At 4,700 rpm this bucket swings up by 90° and carries a tube adapter. Datum: the pivot axis where it crosses the bucket's centreline.

Two fixed pins, 24 mm across, point inward from both sides. Their ends are 53.8 mm from the centreline, their straight part runs from 56.3 mm outward, and their flanges begin at 66.5 mm. The user lifts the bucket straight up off them.

Adapters are 100 mm across with an 11 mm radius at the foot, and stand 75 mm below datum. A screw cap with an M112 × 2 thread squeezes its seal on the rim, 37 mm above datum.

The rotor's axis is 113 mm away and the chamber wall 215 mm from that axis; keep 12 mm clear. The loaded bucket pulls with 41 kN, about 16 kN of it on the floor. Stay within a third of yield. Autoclaved at 121 °C. Yearly: 2,400.

Each pin takes half the pull over 9.7 mm of straight length: 20,500 / (24 × 9.7) = 88 MPa. Elsewhere in the bucket I estimate up to 165 MPa, to be tested. 7075-T6 allows 168, so I forge it from that, turn and mill it, and hard anodise it against steam.

Two ears reach 66 mm from the centreline, 0.5 mm short of the pins' flanges. Their grooves are 24.2 mm wide and open downward, so the bucket lifts off, and 13.9 mm of metal lies over each pin. Between the ears the collar is cut back to a 56.5 mm radius, which saves weight but keeps the rim round.

The bore is 100.6 mm and the wall 2.7 mm. There even 41 kN gives 41,000 / 876 = 47 MPa. The floor bends under the adapter, so it is 9.5 mm thick. Its outer corner has a 17 mm radius and, swung out, leaves 14 mm to the chamber.

The part in OpenSCAD (millimetres):

```openscad
// Bucket.

$fn = 192;

PIVOT_R = 113;
SAMPLE_R = 188;
PIN_D = 24;
BUCKET_R = 53;
BUCKET_BORE = 50.3;
BUCKET_RIM = 37;
BUCKET_CORNER = 17;
FLOOR_CORNER = 11;
BUCKET_FLOOR = PIVOT_R - SAMPLE_R;
BUCKET_FOOT = BUCKET_FLOOR - 9.5;
EAR_R = 66;
EAR_Z = [-22, 4, 26];  // the ears rise from the wall, reach their full depth, and end
EAR_FLANK = [[39, 40], [20, 66]];
BAND_R = 56.5;
GROOVE = PIN_D + 0.2;
GROOVE_FLOOR = 53.5;
GROOVE_ROOT = 2;
THREAD_R = 56;
RELIEF_W = 4;

function unit(v) = v / norm(v);
function xy(p) = [p[0], p[1]];

// The points of an arc of radius r that rounds the corner p between a and b.
function arc(a, p, b, r, steps = 24) =
    let (u = unit(a - p),
         v = unit(b - p),
         half = acos(u * v) / 2,
         c = p + unit(u + v) * r / sin(half),
         s = p + u * r / tan(half) - c,
         e = p + v * r / tan(half) - c,
         start = atan2(s[1], s[0]),
         sweep = atan2(cross(s, e), s * e))
    [for (i = [0:steps]) c + r * [cos(start + sweep * i / steps), sin(start + sweep * i / steps)]];

// A flat face through corners [u, v] or [u, v, radius].
module outline(points) {
    n = len(points);
    polygon([for (i = [0:n - 1])
        each len(points[i]) == 2
            ? [points[i]]
            : arc(xy(points[(i + n - 1) % n]), xy(points[i]), xy(points[(i + 1) % n]), points[i][2])]);
}

// The bucket's collar is cut back to a band that keeps it round, but for two ears.
module ear_outline() {
    offset(r = -12) offset(delta = 12) {
        circle(BAND_R);
        for (a = [0, 180])
            rotate(a)
                polygon([each EAR_FLANK, [0, EAR_R + 2],
                         for (i = [1, 0]) [-EAR_FLANK[i][0], EAR_FLANK[i][1]]]);
    }
}

BUCKET_SIDE = [[BUCKET_R, BUCKET_FOOT, BUCKET_CORNER], [BUCKET_R, EAR_Z[0], 20], [EAR_R, EAR_Z[1]], [EAR_R, EAR_Z[2]]];
THREAD_Z = EAR_Z[2] + RELIEF_W;

module body() {
    rotate_extrude()
        difference() {
            outline([[0, BUCKET_FOOT], each BUCKET_SIDE,
                     [THREAD_R, EAR_Z[2]], [THREAD_R, BUCKET_RIM - 1], [THREAD_R - 1, BUCKET_RIM],
                     [BUCKET_BORE + 0.5, BUCKET_RIM], [BUCKET_BORE, BUCKET_RIM - 0.5],
                     [BUCKET_BORE, BUCKET_FLOOR, FLOOR_CORNER], [0, BUCKET_FLOOR]]);
            // a round relief
            translate([THREAD_R, THREAD_Z - RELIEF_W / 2])
                circle(RELIEF_W / 2, $fn = 48);
        }
}

// An upright slot with a rounded root, open at its lower end below the ear.
module groove() {
    rotate([90, 0, 0])
        hull()
            for (y = [-40, 0])
                translate([0, y, GROOVE_FLOOR + GROOVE_ROOT]) {
                    cylinder(d = GROOVE, h = 20 - GROOVE_ROOT);
                    rotate_extrude()
                        translate([GROOVE / 2 - GROOVE_ROOT, 0])
                            circle(GROOVE_ROOT, $fn = 48);
                }
}

difference() {
    intersection() {
        body();
        linear_extrude(200, center = true) ear_outline();
    }
    for (a = [0, 180])
        rotate(a) groove();
}
```
